Please design the single upright that hangs a steered drive wheel from its turntable. Datum is the wheel's axis and mid-plane; the axis is 150 mm above the floor.

- Turntable: flat underside 160 above the axis, 326 wide.
- Hub spigot: a 152 mm register and eight M10 threads on a 178 mm circle, the first at 22.5 degrees. Its flange is 200 across and bears on your wheel-side face, 80 from mid-plane.
- Two 12 mm gussets on that face, centred 145 either side of the axis, reaching 90 down from the turntable.
- Eight cables cross just above the middle of your top edge, in a 54 mm slot.
- Two of the turntable's M12 threads come out above your top edge, 39 either side of the middle. Keep them open.

The wheel carries 31 kN, and may skid sideways with half that at the floor. Stay 40 mm off the ground. Forty a year.

With one upright, the wheel load bends it sideways all the time, and a skid adds to it. At the upper screw holes, 232 mm above the floor, 31 kN x 92 mm plus 15.5 kN x 232 mm makes 6.45 kN m. A plate 320 mm wide and 25 mm thick, of which a milled seat leaves 24, less two 11 mm holes, has 28.6 cm³ there: about 225 N/mm², so S355. Above that the gussets help; below it the spigot's flange does.

I laser-cut the outline. It keeps its full width down to 60 mm above the axis, then narrows to a 100 mm radius round the hub, 50 mm off the floor. A notch of 100 x 25 mm in the top keeps the cut edge away from the cables, and leaves the two M12 threads open.

After welding to the turntable, the 152 mm register is milled and the screw holes are drilled. That alone wouldn't make the wheel stand true: the spigot's flange bears on the wheel-side face, which welding pulls out of square, and 1 mm across the flange tilts the wheel by 0.3 degrees. So a seat 202 mm across and 1 mm deep is milled there, in the same setting as the register. The upright is welded with its wheel-side face 79 from mid-plane, so that the seat ends at 80. I ask the gussets' designer to set them 1 mm further out, on that face. The spigot's M10 x 40 screws end 1 mm beyond its 15 mm flange, 4 mm short of the hub seal. Edges are broken by 0.5 mm; the seat's cutter runs out over the lower edge round the hub, which is broken again after milling.

The model, in CadQuery:

```python
"""Fork cheek. The origin is on the wheel's axis, in the face away from the wheel, 104 from mid-plane; y is up, and z runs towards the wheel."""

from math import cos, radians, sin
import cadquery as cq

EDGE_BREAK = 0.5  # chamfer on the cut edges that a hand meets
TABLE_Z = 310
WHEEL_D = 300
FORK_T = 25
FORK_R = 100
FORK_W = 320
FORK_NOTCH = (100, 25)
FORK_WAIST = 210
REGISTER_D = 152
FORK_SEAT = (202, 1)  # across and deep; milled after welding, for the spigot's flange
SPIGOT_PCD = 178
CLEAR = {3: 3.4, 4: 4.5, 5: 5.5, 6: 6.6, 8: 9, 10: 11, 12: 13.5, 16: 17.5, 20: 22}


def polar(r, angle):
    return r * cos(radians(angle)), r * sin(radians(angle))


top, waist, flank = TABLE_Z - WHEEL_D / 2, FORK_WAIST - WHEEL_D / 2, polar(FORK_R, -34)

notch = (
    cq.Workplane("XY")
    .center(0, top)
    .rect(FORK_NOTCH[0], 2 * FORK_NOTCH[1])
    .extrude(FORK_T)
    .edges("|Z")
    .fillet(13)
)

# the seat runs out over the lower edge, which is broken again by hand
seat = (
    cq.Workplane("XY")
    .workplane(offset=FORK_T - FORK_SEAT[1])
    .circle(FORK_SEAT[0] / 2)
    .extrude(2 * FORK_SEAT[1])
)

cheek = (
    cq.Workplane("XY")
    .moveTo(-flank[0], flank[1])
    .threePointArc((0, -FORK_R), flank)
    .lineTo(FORK_W / 2, waist)
    .lineTo(FORK_W / 2, top)
    .lineTo(-FORK_W / 2, top)
    .lineTo(-FORK_W / 2, waist)
    .close()
    .extrude(FORK_T)
    .cut(notch)
    .faces("<Z or >Z")
    .edges()
    .chamfer(EDGE_BREAK)
    .cut(seat)
    .pushPoints([(0, 0)])
    .circle(REGISTER_D / 2)
    .cutThruAll()
    .polarArray(SPIGOT_PCD / 2, 22.5, 360, 8)
    .circle(CLEAR[10] / 2)
    .cutThruAll()
)

result = cheek
```
